This 200 x 300 mm plate carries an injection mould's moving half at 90 °C and passes 800 kN from the core insert to spacers 124 mm apart and supports at (10, ±47); 20 a year. From the parting face's centre in mm, that face takes the insert (95x210x40) at (12.5, 0), a slide 25 deep on 200 wide feet that leaves towards -x, gibs 40x20x15 at (-79.5, ±105), wear plates 50x50x5 at (-67, ±70), a 50x15 key at (-67, 0), slide stops at (-94, ±35), 25x16 locks at (0, ±128) and 20 mm pillars at (±76, ±127), one at x 74. From behind come return pins (14 mm, springs 30 mm) at (±40, ±126), guides (12 mm) at (±43, ±100), ejector pins (8 mm) at x 0 and 20, y ±26.5 and ±67.5, a central puller, insert screws at (±22, ±93) and M12 screws at x ±80, y 0 and ±90; water enters the insert at (-22, ±47), from R1/4 nipples that stand 16.5 mm out of their ports on the -x side. On the +x side, a strap that ties the halves together for lifting is parked on two M8 screws, at y 0 and 50 and 25 mm below the parting face.

Nearly everything here is a pocket or a bore, so the plate is milled from C45, bored from one zero and ground on both faces. The corners of the large pockets are rounded to 10.5 mm for the cutter.

At 80 mm thick it keeps 40 mm under the insert, across the 124 mm between spacers.

The slide's way is 25.5 mm deep, but the wear plates' recesses go to 30 mm. The 5 mm plates therefore stand 0.5 mm proud and carry the slide alone. The way is 201 mm wide, which leaves the feet 0.5 mm a side, so the key does the steering.

- Spring pockets of 32 x 65 mm leave 15 mm of steel at the front.
- Ejector pins pass through 9 mm holes, so only the insert guides them.
- The offset pillar lets the halves close one way only.
- Water runs 50 mm below the parting face, under the slide. Its ports sit in recesses 23 mm deep, which keep the hose nipples inside the outline.
- An M16 thread in one end takes the lifting eye.

CAD program (CadQuery, mm):

```python
"""Core plate."""

import cadquery as cq

METRIC = {5: (0.8, 4.2, 5.5, 10), 6: (1, 5, 6.6, 11), 8: (1.25, 6.8, 9, 14), 12: (1.75, 10.2, 13.5, 20), 16: (2, 14, 17.5, 26)}
SINK = {5: 5.5, 6: 7, 8: 9, 12: 13}  # counterbore depths
THREAD = {5: 9, 6: 11, 8: 14, 12: 22}  # blind thread depths
EYE_THREAD = {6: 14.5, 16: 31}  # for eye bolts with shanks of 13 and 27
WIDTH = 200
LENGTH = 300
PLATE_T = 80
PRY, PRY_DEPTH = 20, 5  # straight across the corners, clear of the guides
MAIN_X, MAIN_YS = 80, (-90, 0, 90)
STRAP_PITCH = 50
PILLAR_X, PILLAR_Y, PILLAR_D = 76, 127, 20
PILLAR_HEAD = 25
PILLAR_OFFSET = 2
HEAD_H = 8
LOCK_D = 25
LOCK_H = 16
INSERT_W, INSERT_L, INSERT_X, INSERT_R, POCKET_R = 95, 210, 12.5, 11, 10.5
CORE_T = 40
PART_X, PART_Y = 10, 47
SLIDE_W, SLIDE_L, SLIDE_T, FOOT_W, FOOT_T = 190, 64.5, 25, 200, 10
RELIEF = 0.5
GIB_W, GIB_T = 20, SLIDE_T - FOOT_T
GIB_L = 40
GIB_SCREWS = [(-11, 2.5), (11, 2.5)]
KEY_W = 15
WEAR_SIZE, WEAR_T, WEAR_X, WEAR_Y, SMALL_R = 50, 5, -67, 70, 6
WEAR_SCREWS = [(-15, 0), (15, 0)]  # of the key too
STOP_X = -94
STOP_Y = 35
RUN_OUT = 2  # plain hole under the stop screws, so that their heads seat
RETURN_D = 14
GUIDE_D = 12
SPRING_POCKET_D, SPRING_POCKET = 32, 65  # the springs are 150 free
GUIDE_ENTRY = 10
PIN_D = 8
PULLER_D = 8
PORT_D = 13.157
PORT_DRILL = 11.8
PORT_DEPTH = 13
RECESS_D, RECESS_DEPTH, RECESS_CHAMFER = 25, 23, 1
CORE_PORT_Z = -50
WATER_D = 7
PORT_MOUTH = (14, 2)
LOOP_IN = -22
SEAL_D, SEAL_DEPTH = 16, 1.6  # for O-rings 12 x 2
EYE_M = 16


def corners(x, y):
    return [(-x, -y), (x, -y), (x, y), (-x, y)]


def pair(x, y):
    return [(x, -y), (x, y)]


def span(left, right, length):
    return ((left + right) / 2, 0), right - left, length, POCKET_R


MAIN_SCREWS = [(side * MAIN_X, side * y) for side in (-1, 1) for y in MAIN_YS]
PILLARS = [(x - PILLAR_OFFSET * (x > 0 and y > 0), y) for x, y in corners(PILLAR_X, PILLAR_Y)]
RETURNS = corners(40, 126)
GUIDES = corners(43, 100)
PARTS, INSERT_SCREWS = pair(PART_X, PART_Y), corners(22, 93)
PINS = [(x + u, y + v) for x, y in PARTS for u, v in corners(10, 20.5)]
LOCKS = pair(0, 128)
CENTRE = [(0, 0)]
FRONT, FAR = INSERT_X - INSERT_W / 2, INSERT_X + INSERT_W / 2  # the inserts' sides; the slide shuts on the first
WAY_DEPTH = SLIDE_T + RELIEF
WEAR_DEPTH = SLIDE_T + WEAR_T
GIB_X, GIB_Y = FRONT - SLIDE_L + GIB_L / 2, (SLIDE_W + GIB_W) / 2
GIB_PLACES = [(GIB_X + u, side * (GIB_Y + v)) for side in (-1, 1) for u, v in GIB_SCREWS]
WEAR_PLACES = [(x + u, y + v) for x, y in pair(WEAR_X, WEAR_Y) for u, v in WEAR_SCREWS]
KEY_PLACES = [(WEAR_X + u, v) for u, v in WEAR_SCREWS]
STRAP_HOLES = [(0, 0), (0, STRAP_PITCH)]
STRAP_PARKED = [(WIDTH / 2, y, -STRAP_PITCH / 2) for _, y in STRAP_HOLES]
INSERT_POCKET = span(FRONT, FAR, INSERT_L)
SLIDE_WAY = span(-WIDTH / 2 - INSERT_R, FRONT + INSERT_R, FOOT_W + 2 * RELIEF)
GIB_SEAT = span(-WIDTH / 2 - INSERT_R, GIB_X + GIB_L / 2 + INSERT_R, SLIDE_W + 2 * GIB_W)
UP = cq.Vector(0, 0, 1)
DOWN = cq.Vector(0, 0, -1)
RIGHT = cq.Vector(1, 0, 0)
LEFT = cq.Vector(-1, 0, 0)
BACK = cq.Vector(0, 1, 0)


def at(z, points):
    return [(x, y, z) for x, y in points]


CORE_PORTS = at(CORE_PORT_Z, pair(-WIDTH / 2, PART_Y))


def holes(body, mouths, way, *steps):
    """Stepped holes; each step is a diameter and its depth from the mouth."""
    for d, depth in steps:
        drill = cq.Solid.makeCylinder(d / 2, depth, dir=way)
        body = body.pushPoints(mouths).cutEach(lambda loc: drill.moved(loc))
    return body


def reamed(d, depth):
    return (d, depth), (d - 0.2, depth + 1)


def drill_depth(m, depths=THREAD):
    return depths[m] + 2 * METRIC[m][0]


def tapped(body, mouths, way, m, depths=THREAD):
    return holes(body, mouths, way, (m, depths[m]), (METRIC[m][1], drill_depth(m, depths)))


def counterbored(body, mouths, way, m, through):
    return holes(body, mouths, way, (METRIC[m][2], through), (METRIC[m][3], SINK[m]))


def chamfered(body, mouths, way, d, depth, size):
    cone = cq.Solid.makeCone(d / 2 + size, d / 2, size, dir=way)
    body = holes(body, mouths, way, (d, depth))
    return body.pushPoints(mouths).cutEach(lambda loc: cone.moved(loc))


def ports(body, mouths, reach, recess):
    body = holes(body, mouths, RIGHT, (PORT_MOUTH[0], recess + PORT_MOUTH[1]), (PORT_D, recess + PORT_DEPTH),
                 (PORT_DRILL, recess + PORT_DEPTH + 3), (WATER_D, reach + WATER_D / 2))
    return chamfered(body, mouths, RIGHT, RECESS_D, recess, RECESS_CHAMFER)


def pocket(centre, width, length, radius, depth):
    return (
        cq.Workplane(origin=(*centre, -depth))
        .box(width, length, depth, centered=(True, True, False))
        .edges("|Z")
        .fillet(radius)
    )


plate = (
    cq.Workplane()
    .rect(WIDTH, LENGTH)
    .extrude(-PLATE_T)
    .cut(pocket(*INSERT_POCKET, CORE_T))
    .cut(pocket(*SLIDE_WAY, WAY_DEPTH))
    .cut(pocket(*GIB_SEAT, GIB_T))
)
for centre in pair(WEAR_X, WEAR_Y):
    plate = plate.cut(pocket(centre, WEAR_SIZE, WEAR_SIZE, SMALL_R, WEAR_DEPTH))
plate = plate.cut(pocket((WEAR_X, 0), WEAR_SIZE, KEY_W, SMALL_R, WEAR_DEPTH))
plate = plate.pushPoints(corners(WIDTH / 2, LENGTH / 2)).polygon(4, 2 * PRY).cutBlind(-PRY_DEPTH)

plate = tapped(plate, at(-GIB_T, GIB_PLACES) + at(-WAY_DEPTH, pair(STOP_X, STOP_Y)), DOWN, 6)
plate = holes(plate, at(-WAY_DEPTH, pair(STOP_X, STOP_Y)), DOWN, (METRIC[6][2], RUN_OUT))
plate = tapped(plate, at(-WEAR_DEPTH, WEAR_PLACES + KEY_PLACES), DOWN, 5)
plate = holes(plate, at(0, LOCKS), DOWN, (LOCK_D, LOCK_H))
plate = tapped(plate, at(-LOCK_H, LOCKS), DOWN, 5)
plate = tapped(plate, STRAP_PARKED, LEFT, 8)
plate = holes(plate, at(-PLATE_T, PILLARS), UP, (PILLAR_D, PLATE_T), (PILLAR_HEAD + 1, HEAD_H))
plate = holes(plate, at(-PLATE_T, RETURNS), UP, (RETURN_D, PLATE_T), (SPRING_POCKET_D, SPRING_POCKET))
plate = holes(plate, at(-PLATE_T, GUIDES), UP, *reamed(GUIDE_D, GUIDE_ENTRY + 2))
plate = holes(plate, at(-PLATE_T, PINS), UP, (PIN_D + 1, PLATE_T))
plate = holes(plate, at(-PLATE_T, CENTRE), UP, (PULLER_D + 1, PLATE_T))
plate = tapped(plate, at(-PLATE_T, MAIN_SCREWS), UP, 12)
plate = counterbored(plate, at(-PLATE_T, INSERT_SCREWS), UP, 8, PLATE_T)
plate = ports(plate, CORE_PORTS, WIDTH / 2 + LOOP_IN, RECESS_DEPTH)
plate = holes(plate, at(-CORE_T, pair(LOOP_IN, PART_Y)), DOWN, (WATER_D, -CORE_PORT_Z - CORE_T + WATER_D / 2), (SEAL_D, SEAL_DEPTH))
plate = tapped(plate, [(0, -LENGTH / 2, -PLATE_T / 2)], BACK, EYE_M, EYE_THREAD)

result = plate
```
